Round the mouth of a welded aluminium wax tank, 410 x 165 mm inside with 1.5 mm walls, a flange is needed by which the tank hangs. All positions are from the mouth's centre. Four M4 screws come down from a steel seat 4 mm above, at x ±217, y ±55, each through an insulating ring of 12 mm diameter; their threads must be in this part, as nobody can reach beneath it. A sponge gasket seals the 4 mm gap all round, and with the full tank it loads the screws with 600 N in all. There is 208 mm of room front to back. It runs at up to 99 °C, and 300 are made a year.

The gasket wants one flat face without joints, so the flange is a single frame, laser cut from 3 mm 5052 aluminium. That alloy welds to the tank and is anodised black with it.

Outside it measures 460 x 181 mm. The long sides are only 8 mm wide, because the tank's deep walls stiffen them. The ends are 25 mm wide to hold the screws and their rings.

Each screw pulls 150 N at 10.5 mm from the end wall. With 40 mm of width taken as working, 3 mm sheet sees 1,575 / 60 = 26 MPa. At 1.5 mm it would be 105 MPa, above the roughly 90 MPa at which this alloy yields once welding has softened it.

The 5.4 mm holes take pressed-in M4 nuts, so the screws can be driven from above alone. The inner edge is flush with the tank's walls, so wax drains off it.

The model, in CadQuery:

```python
"""Tank rim."""

import cadquery as cq

CLINCH_HOLE = 5.4
RIM_T = 3
TANK_W = 410
TANK_D = 165
TANK_RIM = (460, 181)
TANK_SCREW_X = 217
TANK_SCREW_PITCH = 110
hole = CLINCH_HOLE
t = RIM_T

opening = cq.Workplane("XY").box(TANK_W, TANK_D, 2 * t).edges("|Z").fillet(1.5)

result = (
    cq.Workplane("XY")
    .box(*TANK_RIM, t)
    .edges("|Z")
    .fillet(4)
    .cut(opening)
    .cut(
        cq.Workplane("XY")
        .rarray(2 * TANK_SCREW_X, TANK_SCREW_PITCH, 2, 2)
        .circle(hole / 2)
        .extrude(t, both=True)
    )
)
```
